- Carries a track sprocket outside a robot's hull, and a hollow-shaft gearmotor inside it.
- Datum: inner face of the inner bearing; z outward, mm.
- Two 6004 bearings, 20 bore, at z 0 to 12 and 32 to 44, with a loose spacer on the shaft between their inner rings. The load stands still while their inner rings turn, so these must not creep.
- Sprocket hub: 18 bore, from z 44 to 83.5, with a 6 mm keyway; drawn against the outer bearing by an M6 screw and an end washer.
- Reducer: 18 bore, from z -3 to -81, with a 6 mm keyway. It hangs on the shaft and may float 0.2 at most. There is open room behind it to z -95.
- Loads: 47 N m of torque, and 1200 N across the shaft at z 68.5.
- Inside is damp; outside gets mud.
- 400 a year.

Everything goes on from one end or the other, so the shaft steps down both ways from a 26 mm collar. The collar is 3 mm thick: one face locates the inner bearing, the other the reducer. I turn it from C45, mill the key seats and have it blackened and oiled against the damp.

The journal is 20.01 mm, a light press in the bearings' inner rings. Both 18 mm seats are 0.02 mm under size, so hub and reducer slide on. A groove for a retaining ring just behind the reducer holds it to 0.2 mm of float.

The weakest loaded section is at the start of the hub's key seat, z 46. Counting only the 14.5 mm round left below the key, 27 N m of bending and 47 N m of torque give about 160 MPa, around half of C45's yield.

The shaft ends at z 82.5, 1 mm inside the hub. The M6 screw in its end therefore clamps the hub and not the shaft.

The part in CadQuery (millimetres):

```python
"""Drive shaft. z = 0 is the collar's face, against the inner bearing."""

import math
import cadquery as cq

PITCH = {3: 0.5, 4: 0.7, 6: 1, 8: 1.25, 10: 1.5}
TAP_DRILL = {6: 5, 8: 6.8, 10: 8.5}
DRILL_POINT, LEAD_IN = 140, 0.5
SLIP_PLAY = 0.02
DRIVE_BORE = 20
DRIVE_BEARING_W = 12
COLLAR_D = 26
BEARING_GAP = 20
END_FLOAT = 0.2
JOURNAL_D = DRIVE_BORE + 0.01
DRIVE_PAIR = BEARING_GAP + 2 * DRIVE_BEARING_W
GROOVE_W = 22
HUB_FLANGE = 8.5
INSERT_L = 4
WEB_OUT = GROOVE_W / 2 + INSERT_L
CLIP_FIT = 0.05
GEAR_X = 76
GEAR_END = 39
GEAR_BORE = 18
HOUSING_X = 118
HUB_BORE = 18
HUB_BOSS = 1
KEY_W = 6
KEY_L = 32
KEY_SUNK = 3.5
KEY_SEAT_W = KEY_W - 0.03  # P9
END_THREAD_L = 12
SHAFT_GROOVE = 12
SHAFT_CLIP_T = 1.3
SHAFT_TIP = 3
COLLAR_T, SHAFT_CLIP_X = HOUSING_X - GEAR_X - GEAR_END, GEAR_X - GEAR_END - END_FLOAT - SHAFT_CLIP_T
GEAR_SEAT_L = GEAR_X + GEAR_END - SHAFT_CLIP_X + SHAFT_TIP
HUB_L = HUB_BOSS + HUB_FLANGE + 2 * WEB_OUT
SHAFT_END = DRIVE_PAIR + HUB_L - 1
KEYS = [(GEAR_BORE, -COLLAR_T - GEAR_END), (HUB_BORE, DRIVE_PAIR + 2 + KEY_L / 2)]  # seat diameter, and place along the shaft


def turned(corners):
    """A round piece about z from its half section's corners (radius, z)."""
    return cq.Workplane("XZ").polyline(corners).close().revolve(360, (0, 0, 0), (0, 1, 0))


def tapped(size, length, mouth):
    """A blind tapped hole that starts at z = mouth and runs down."""
    core, drilled = TAP_DRILL[size] / 2, length + 3 * PITCH[size]
    tip = drilled + core / math.tan(math.radians(DRILL_POINT / 2))
    corners = [(0, 0), (size / 2, 0), (size / 2, length), (core, length), (core, drilled), (0, tip)]
    return turned([(r, mouth - depth) for r, depth in corners])


def make_ring(bore, diameter, height, z):
    """A flat ring from z up; here it cuts the retaining ring's groove."""
    return cq.Workplane("XY", origin=(0, 0, z)).circle(diameter / 2).circle(bore / 2).extrude(height)


gear_seat, hub_seat = GEAR_BORE - SLIP_PLAY, HUB_BORE - SLIP_PLAY
start, shoulder = -COLLAR_T - GEAR_SEAT_L, DRIVE_PAIR - LEAD_IN
shaft = turned([
    (0, start),
    (gear_seat / 2 - LEAD_IN, start),
    (gear_seat / 2, start + LEAD_IN),
    (gear_seat / 2, -COLLAR_T),
    (COLLAR_D / 2, -COLLAR_T),
    (COLLAR_D / 2, 0),
    (JOURNAL_D / 2, 0),
    (JOURNAL_D / 2, shoulder - LEAD_IN),
    (JOURNAL_D / 2 - LEAD_IN, shoulder),
    (hub_seat / 2, shoulder),
    (hub_seat / 2, SHAFT_END - LEAD_IN),
    (hub_seat / 2 - LEAD_IN, SHAFT_END),
    (0, SHAFT_END),
])
shaft = shaft.cut(tapped(6, END_THREAD_L, SHAFT_END))
shaft = shaft.cut(make_ring(SHAFT_GROOVE, COLLAR_D, SHAFT_CLIP_T + CLIP_FIT, start + SHAFT_TIP))
for seat, z in KEYS:
    keyway = (
        cq.Workplane("YZ", origin=(seat / 2 - KEY_SUNK, 0, z))
        .slot2D(KEY_L, KEY_SEAT_W, 90)
        .extrude(KEY_SUNK + 1)
    )
    shaft = shaft.cut(keyway)

result = shaft
```
